- Job: the main cross member in the floor frame of a pallet changer. It joins two long side beams and carries the front of a sliding plate's track.
- Datum: left end, on the centreline.
- Side beams: 80 mm high, inner faces 2075 apart. All tops are flush, 90 above the floor.
- Track: four M12 screws from the rear, at 30 and 1000 along, 18 above and below the centreline. Each enters a round insert of 20 diameter that passes right through from front to rear.
- Two slide pads on top: M8 screws at 74, 114, 816 and 856, on the centreline.
- Pallet stops and other fittings join the flat front, rear and top faces.
- A foot plate, 10 thick, is welded under the beam from 1010 to 1090 along, across its full width.
- Load: a truck pushes a pallet against the stops; allow 5 kN horizontally at mid-length.
- Dry hall. 40 a year.

The part is a straight member with flat faces on all sides, so I saw it from 80 x 80 x 3 square hollow section, 2075 long. It matches the side beams' height and butts between them.

Treated as supported only at its ends, it sees 5 kN x 2.075 m / 4 = 2.6 kN m. The two 20 mm holes at 1000 lie close to mid-length and take half of the front and rear walls. If the inserts carried nothing, about 13 cm³ of section modulus would remain, which gives 200 MPa. That calls for S355 rather than mild steel.

The insert holes go through both walls, so each insert can be welded at both ends. A 3 mm wall is too thin for an M8 thread, so the top has four 11 mm holes for rivet nuts. The ends are welded shut, and a 6 mm hole in the underside vents and drains the tube. It lies at 950 along, 57 mm clear of the foot. At mid-length, 1037.5 along, the foot plate would cover it: gas could still leave by the rivet nuts' holes in the top while they are open, but wash water would stay in. Powder coat suits the dry hall.

CAD program (CadQuery, mm):

```python
"""Cross beam."""

import cadquery as cq


def grid(xs, ys):
    return [(x, y) for y in ys for x in xs]


def pair(middle, spacing):
    return [middle - spacing / 2, middle + spacing / 2]


RIVET_NUT_D = 11
VENT_D = 6
VENT_AT = 950  # from the left end; the foot covers the underside from 1010 to 1090
BASE = 80
BASE_WALL = 3
LEFT_X = -950
RIGHT_X = 1205
CENTRE_X = 20
TRACK_SCREWS = grid([LEFT_X + 70, CENTRE_X + 70], pair(0, 36))
TRACK_BUSH_D = 20
PLATEN_X = -445
PAD_X = pair(PLATEN_X, 742)
SLIDE_PAD_SCREWS = pair(0, 40)


def box_section(w, h, wall, length):
    """A cold-formed hollow section to EN 10219."""
    outside = cq.Workplane("YZ").rect(w, h).extrude(length).edges("|X").fillet(2 * wall)
    inside = (
        cq.Workplane("YZ")
        .rect(w - 2 * wall, h - 2 * wall)
        .extrude(length)
        .edges("|X")
        .fillet(wall)
    )
    return outside.cut(inside)


def relative(places, x, y):
    return [(a - x, b - y) for a, b in places]


CROSS_LEFT = LEFT_X + BASE / 2
CROSS_L = RIGHT_X - LEFT_X - BASE
CROSS_BEAM_BUSHES = relative(TRACK_SCREWS, CROSS_LEFT, 0)
CROSS_BEAM_NUTS = [(x + dx - CROSS_LEFT, 0) for x in PAD_X for dx in SLIDE_PAD_SCREWS]

nut_holes = cq.Workplane("XY").pushPoints(CROSS_BEAM_NUTS).circle(RIVET_NUT_D / 2).extrude(BASE / 2)
bush_holes = (
    cq.Workplane("XZ")
    .pushPoints(CROSS_BEAM_BUSHES)
    .circle(TRACK_BUSH_D / 2)
    .extrude(BASE, both=True)
)
vent = cq.Workplane("XY").center(VENT_AT, 0).circle(VENT_D / 2).extrude(-BASE / 2)

result = (
    box_section(BASE, BASE, BASE_WALL, CROSS_L)
    .cut(nut_holes)
    .cut(bush_holes)
    .cut(vent)
)
```
